Wires run through the middle of a robot joint, inside a hollow rotor that spins at up to 3500 rpm. This part guards them and also carries the output's angle back to an encoder at the rear. Measure from the shoulder in the output flange. The flange grips it in a 17.5 mm bore 9.5 mm long, and has a slot 21.02 mm wide and 1.5 mm deep in front of the shoulder to stop it turning. A lip seal for a 17 mm shaft sits in the rotor at 53.5 to 56.5 mm, and a ball bearing with a 17 mm bore at 108 to 112 mm. The encoder's 16.4 mm bore begins at 122.5 mm and stops on the end at 129 mm, held by a radial M3 set screw at 126.75 mm. Everything slides on from the rear end. The rotor's bore is 21 mm, and a plug 7.5 mm across must pass inside. Make 1,500 a year.

The seal decides the material. Its lip rubs at π × 17 mm × 58 rev/s = 3.1 m/s, which would soon groove aluminium or soft steel. So this is 42CrMo4, turned from drawn tube, ground, and hard-chromed under the lip.

The bore is 14 mm, which passes the plug easily and leaves a wall of 1.5 mm, or 1.2 mm under the encoder. The outside steps down toward the rear so that each fit slides freely over the one behind it: 17.54 mm pressed into the flange, 16.99 mm for seal and bearing, and 16.39 mm for the encoder. A 1.2 mm cone before the running length opens the seal's lip instead of cutting it.

At the front a 24 mm head stops on the shoulder, and its two flats, 21 mm apart, lie in the slot and key the angle. The set screw presses on a flat 0.2 mm deep, so its burr can't jam the encoder. The bore's front mouth is chamfered by 1 mm for the wires.

CAD program (CadQuery, mm):

```python
"""Large cable tube. z points to the rear end; the flange's shoulder, from which the brief measures, is at z = -84.5."""

import cadquery as cq

TUBE_PLAY, TUBE_TIGHT = 0.01, 0.04  # off its diameter; over the bore that it is pressed into
TUBE_SEAT, TUBE_HEAD, TUBE_MOUTH = 0.5, 1.5, 1  # the seat, over its diameter; its head's height; the flare at the wires' exit
TUBE_END, TUBE_FLAT = (0.6, 7), (0.2, 4.5)  # the encoder's end, off its diameter and long; the set screw's flat, deep and long
SEAL_LEAD = (0.4, 1.2)  # the cone that opens a seal's lip: rise (not used here, where the two diameters make it 0.3) and length
TRACK_RISE = 8.5  # the encoder tracks, above the deck
RING_HUB = 5
TUBE_RISE = TRACK_RISE + RING_HUB

out, band, deck = 73.5, 11, 31
tube, tube_head = (17, 14), (24, 21)

face = -out - 1.5  # the reducer's output face
back = -out - band  # the output flange's back
tube_top = deck + TUBE_RISE
tube_end_r = (tube[0] - TUBE_END[0]) / 2
step = tube_top - TUBE_END[1]

bore, head, foot = tube[1] / 2, tube_head[0] / 2, back - TUBE_HEAD

# The ground diameters: the seat in the flange, the length that seal and bearing run on, and the encoder's end. A cone leads onto each.
seat_r = (tube[0] + TUBE_SEAT + TUBE_TIGHT) / 2
run_r = (tube[0] - TUBE_PLAY) / 2
end_r = tube_end_r - TUBE_PLAY / 2

result = (
    cq.Workplane("XZ")
    .polyline([
        (bore, foot), (head, foot), (head, back),
        (seat_r, back), (seat_r, face - 0.5),
        (run_r, face + 0.5), (run_r, step - SEAL_LEAD[1]),
        (end_r, step), (end_r, tube_top), (bore, tube_top),
    ])
    .close()
    .revolve(360, (0, 0), (0, 1))
)
result = result.faces("<Z").edges(cq.selectors.RadiusNthSelector(0)).chamfer(TUBE_MOUTH)
result = result.faces(">Z").edges().chamfer(0.2)

head_flats = (
    cq.Workplane("XY", origin=(0, 0, foot))
    .pushPoints([(0, side * (tube_head[1] / 2 + 2)) for side in (-1, 1)])
    .box(tube_head[0], 4, TUBE_HEAD, centered=(True, True, False))
)
screw_flat = (
    cq.Workplane("XY", origin=(TUBE_FLAT[0] - tube_end_r - 1, 0, tube_top - TUBE_FLAT[1]))
    .box(2, tube[0], TUBE_FLAT[1], centered=(True, True, False))
)
result = result.cut(head_flats).cut(screw_flat)
```
